Under the bed of a cutting plotter, two equal pans side by side carry the tool's force to the chassis. That makes 40,000 a year.

Origin: machine's centreline, inner face of the front cross member, top of its flange. The rear member's face is at y = 430. Both flanges are 16 mm deep, with M3 threads at x = 50 and 150, y = 9 and 421.

The deck's plastic ribs, on a 60 mm grid, stand on the pan and bring up to 49 N at any point. A deck post, 12 mm across, passes down between the two pans.

Below the pan:
- an 8 mm shaft crosses at y = 406, its top at z = -20;
- a motor with bracket and screws fills x = 118 to 162.4, up to z = -2.5, from y = 323 back;
- belt wheels start at x = 166.

It is dry in there, but dusty.

A flat sheet over 430 mm would sag, so the pan is a shallow channel: 1.2 mm galvanised steel, 158.5 mm wide, with a lip bent down along each side. It is blanked, pierced and bent.

The lips end at z = -17.8, which leaves 2.2 mm above the shaft. The outer lip stands at x = 163.8 to 165, in the narrow space between the motor's screws and the belt wheels. Both lips stop 3 mm short of the flanges, so the flat ends lie on them.

The section has about 4,300 mm⁴. At 49 N in the middle of a 412 mm span it sags 0.08 mm. The sheet between the lips could give 0.6 mm more under a true point load; the deck's ribs spread it, and this should be measured.

The inner edge is at x = 6.5, clear of the post. Four 4 mm holes give the M3 screws play. Turned half round, the same pan fits the other side.

The model, in CadQuery:

```python
"""Pan. Two of these channels lie side by side under the bed and take the tool's force.

The brief's origin is at x = 0, y = -208, z = 66 here.
"""

import cadquery as cq

LOOSE3 = 4
PAN_T = 1.2
Y_RAIL_Y = (-208, 222)
MEMBER_Z = (14, 66)
MEMBER_FLANGE = 16
MEMBER_HOLE = 9
MEMBER_SCREW_X = (-150, -50, 50, 150)
CHASSIS_SCREWS = [(x, y) for x in MEMBER_SCREW_X for y in (Y_RAIL_Y[0] + MEMBER_HOLE, Y_RAIL_Y[1] - MEMBER_HOLE)]
PAN_X, PAN_LIP = (6.5, 165), 19

t, z, (front, rear), (x0, x1) = PAN_T, MEMBER_Z[1], Y_RAIL_Y, PAN_X
y0, y1 = front + MEMBER_FLANGE + 3, rear - MEMBER_FLANGE - 3

plate = (
    cq.Workplane("XY", origin=(x0 + 2 * t, front + 2, z))
    .box(x1 - x0 - 4 * t, rear - front - 4, t, centered=False)
    .edges("|Z")
    .fillet(4)
)

inside = (
    cq.Workplane("XY", origin=(x0 + t, y0, z + t - PAN_LIP))
    .box(x1 - x0 - 2 * t, y1 - y0, PAN_LIP - t, centered=False)
    .edges("|Y and >Z")
    .fillet(t)
)

# The channel: a top with a right-angled bend and a lip along each side
channel = (
    cq.Workplane("XY", origin=(x0, y0, z + t - PAN_LIP))
    .box(x1 - x0, y1 - y0, PAN_LIP, centered=False)
    .edges("|Y and >Z")
    .fillet(2 * t)
    .cut(inside)
    .edges("|X and <Z")
    .fillet(3)
)

screw_holes = (
    cq.Workplane("XY", origin=(0, 0, z))
    .pushPoints([p for p in CHASSIS_SCREWS if p[0] > 0])
    .circle(LOOSE3 / 2)
    .extrude(t)
)

result = channel.union(plate).cut(screw_holes)
```
